A fuse disconnector is opened by one finger hooked behind the top edge of this front piece, with up to 60 N. It goes on from the front after the housing is closed, onto a tilting carrier whose side walls are 24.4 mm apart and 1.7 mm thick. From the carrier's pivot axis, each wall has a window whose front edge is 10.2 mm ahead, 37 to 38.8 mm up. Each wall is also notched from its front edge back to 17.8 mm ahead, 14.7 to 16.5 mm up, to hold the foot of this piece, and further than 16.1 mm ahead it ends 37 mm up. The fuse's sleeve, 26.8 mm across, closes the back of the carrier's lamp space; its axis is 13.5 mm behind the pivot. A lip of the housing, 28.8 mm wide, reaches over the carrier to 25 mm ahead at 45 mm up and must stay clear. The piece also frames a red lens 13.25 x 5.5 mm centred 24.7 mm up, closes the space over a lamp board whose top edge is 36.9 mm up, and takes a 3 mm pin at 24.5 mm ahead and 34.5 mm up to link it to neighbours. Its top must not pass 50 mm up and its width 36 mm; 100,000 a year, flame-retardant.

This is a hollow cap with two wings, moulded in flame-retardant PA6-GF30. Small slides at the sides form the hooks and the pin holes.

- **Wings:** they are 34.4 mm apart outside and 29.4 mm inside, so they pass the housing's lip with at least 0.2 mm each side and stay within the width.
- **Roof:** a plate at the board's top edge closes the lamp space. It is also the bottom of the finger pocket, about 11 mm below the top edge.
- **Hooks:** the roof carries a barb at each side that catches 0.7 mm of the carrier's wall. Sloped backs spread the walls as the handle goes on.
- **Load:** pulling at the top edge tips the handle about its foot, so the hooks take 60 x 34 / 22.4 = 91 N. Each is about 1.5 mm thick, which gives some 42 MPa.
- **Face:** it is 2.1 to 2.4 mm thick, thinning to about 1.4 mm in a cove across the front, and has a 13.5 x 5.7 mm slot for the lens.

CAD program (build123d, mm):

```python
"""Handle. Snaps onto the carrier from the front, once the housing is closed.

Drawn in its place in the product: x runs across, -y ahead and z up.
The carrier's pivot axis is at y = -44, z = 48 (PIVOT).
"""

from build123d import *

DRAFT = 0.55
PLAY = 0.2
HALF = 17.5
TOP = 117.5
FRONT = -49
AHEAD = -90
STEP_Z = 21.2
NOSE_H = 45
CHEEK_TOP = (-67.2, 64.3)
CHEEK_ARC, CHEEK_NOOK, CHEEK_PEAK = (-66.1, 76.9), (-61, 86.2), (-65.2, 95.4)
RAIL_Z = 75
NOSE_TOP = RAIL_Z + NOSE_H / 2
LINK_Y = -30.5
PIVOT = (-44, 48)
CARRIER_X, WING_X, HANDLE_X = 13.9, 14.6, 17.2
HANDLE_TOP, FACE_FOOT, HANDLE_FOOT = (-77.3, NOSE_TOP), (-72.5, 82.6), (-68.5, 62.7)
COVE_MID, COVE, COVE_LIP = (-71, 80.2), (-70.2, 77.6), (-71, 77.4)
LINING = [(-75.1, NOSE_TOP), (-68.6, 77.6), (-66.4, 64.3)]  # inside of the handle's face
HANDLE_RIBS = (5.9, 11.2)
GANG, GANG_D = (-68.5, 82.5), 3
LENS_Z = 72.7
LENS_W = 13.4
LENS_H = 5.6
BOX_Y = -40
BOX_X = 12.2
SLEEVE_R = 13
ROOF_Z, ROOF_T, TIE_Y, SHELF_Y = 85, 1.8, -60.3, -62
HOOK_Y, HOOK_L, HOOK_OUT = -54, 6, 0.7


def both_ways(half):
    """Corners of a strip that is symmetric about x = 0, from those of its right half."""
    return [(-x, y) for x, y in reversed(half)] + half


def span(u0, u1, v0, v1, mode=Mode.ADD):
    """A rectangle between two pairs of coordinates."""
    with Locations(((u0 + u1) / 2, (v0 + v1) / 2)):
        Rectangle(abs(u1 - u0), abs(v1 - v0), mode=mode)


def outline(*corners, mode=Mode.ADD):
    """A polygon; a corner (u, v, r) is rounded."""
    shape = Face(Wire.make_polygon([c[:2] for c in corners]))
    for u, v, r in (c for c in corners if len(c) == 3):
        shape = shape.fillet_2d(r, [shape.vertices().sort_by_distance((u, v, 0))[0]])
    add(shape, mode=mode)


def extrude_drafted(amount, mode=Mode.ADD, angle=DRAFT):
    """Extrudes the last sketch, narrowing as it goes."""
    plane = BuildPart._get_context().pending_face_planes[0]
    root = Plane(plane.origin, z_dir=plane.z_dir * amount)
    prisms = extrude(amount=amount, mode=Mode.PRIVATE).solids()
    add([p.draft([f for f in p.faces() if abs(f.normal_at().dot(root.z_dir)) < 0.5], root, angle) for p in prisms], mode=mode)


def wing_outline():
    """Side of the handle; the sides of the housing are cut to the same line."""
    with BuildLine() as edge:
        ThreePointArc(CHEEK_TOP, CHEEK_ARC, CHEEK_NOOK)
        Polyline(CHEEK_NOOK, CHEEK_PEAK, LINING[0], (AHEAD, NOSE_TOP), (AHEAD, CHEEK_TOP[1]), CHEEK_TOP)
    make_face(edge.edges())


def handle_front():
    """The room in front of the handle's face."""
    with BuildPart() as room:
        with BuildSketch(Plane.YZ):
            with BuildLine():
                ThreePointArc(FACE_FOOT, COVE_MID, COVE)
                Polyline(COVE, COVE_LIP, HANDLE_FOOT, (HANDLE_FOOT[0], STEP_Z), (2 * AHEAD, STEP_Z), (2 * AHEAD, TOP), (HANDLE_TOP[0], TOP), HANDLE_TOP, FACE_FOOT)
            make_face()
        extrude(amount=2 * HALF, both=True)
    return room.part


face, edge = Plane.XZ.offset(-HANDLE_TOP[0]), BOX_X - PLAY
with BuildPart() as handle:
    with BuildSketch(Plane.YZ):
        wing_outline()
    extrude(amount=HANDLE_X, both=True)
    with BuildPart(mode=Mode.SUBTRACT):  # hollow between the wings
        with BuildSketch(Plane.XZ.offset(-CHEEK_NOOK[0])):
            span(-WING_X - 0.1, WING_X + 0.1, PIVOT[1], TOP)
        extrude_drafted(CHEEK_NOOK[0] - AHEAD)
        with BuildSketch(Plane.YZ):
            outline(*LINING, (FRONT, LINING[2][1]), (FRONT, NOSE_TOP))
        extrude(amount=HALF, both=True, mode=Mode.INTERSECT)
    with BuildSketch(Plane.XZ.offset(-COVE[0])):  # shelf at the foot; its ends lie in the notches of the carrier's walls
        span(-CARRIER_X, CARRIER_X, HANDLE_FOOT[1], LINING[2][1] + 0.1)
    extrude_drafted(COVE[0] - SHELF_Y)
    with BuildPart():  # roof over the board, with a hook at each edge
        with BuildSketch(face):
            span(-HANDLE_X, HANDLE_X, ROOF_Z - 0.1, ROOF_Z + ROOF_T + 0.1)
        extrude_drafted(HANDLE_TOP[0] - BOX_Y)
        with BuildSketch(Plane.XY.offset(ROOF_Z)):
            barb = BOX_X + HOOK_OUT
            outline(*both_ways([(WING_X + 1, AHEAD), (WING_X + 1, TIE_Y - 2), (edge, TIE_Y), (edge, HOOK_Y), (barb, HOOK_Y), (barb, HOOK_Y + 1.5),
                                (edge, HOOK_Y + HOOK_L), (edge - PLAY, BOX_Y - 2)]))
            with Locations((0, LINK_Y)):
                Circle(SLEEVE_R + 0.7, mode=Mode.SUBTRACT)
        extrude(amount=2 * ROOF_T, both=True, mode=Mode.INTERSECT)
    with BuildSketch(face), Locations(*[(side * x, ROOF_Z + ROOF_T) for x in HANDLE_RIBS for side in (-1, 1)]):  # ribs in the finger pocket
        span(-0.7, 0.7, -0.5, 2.2)
    extrude_drafted(HANDLE_TOP[0] - CHEEK_NOOK[0] + 1)
    add(handle_front(), mode=Mode.SUBTRACT)
    with BuildSketch(face), Locations((0, LENS_Z)):
        SlotOverall(LENS_W + 0.1, LENS_H + 0.1)
    extrude(amount=HANDLE_TOP[0] - CHEEK_NOOK[0], mode=Mode.SUBTRACT)
    with Locations(Plane.YZ), Locations(GANG):  # holes for the pin that gangs poles
        Cylinder(GANG_D / 2, 2 * HALF, mode=Mode.SUBTRACT)

result = handle.part
```
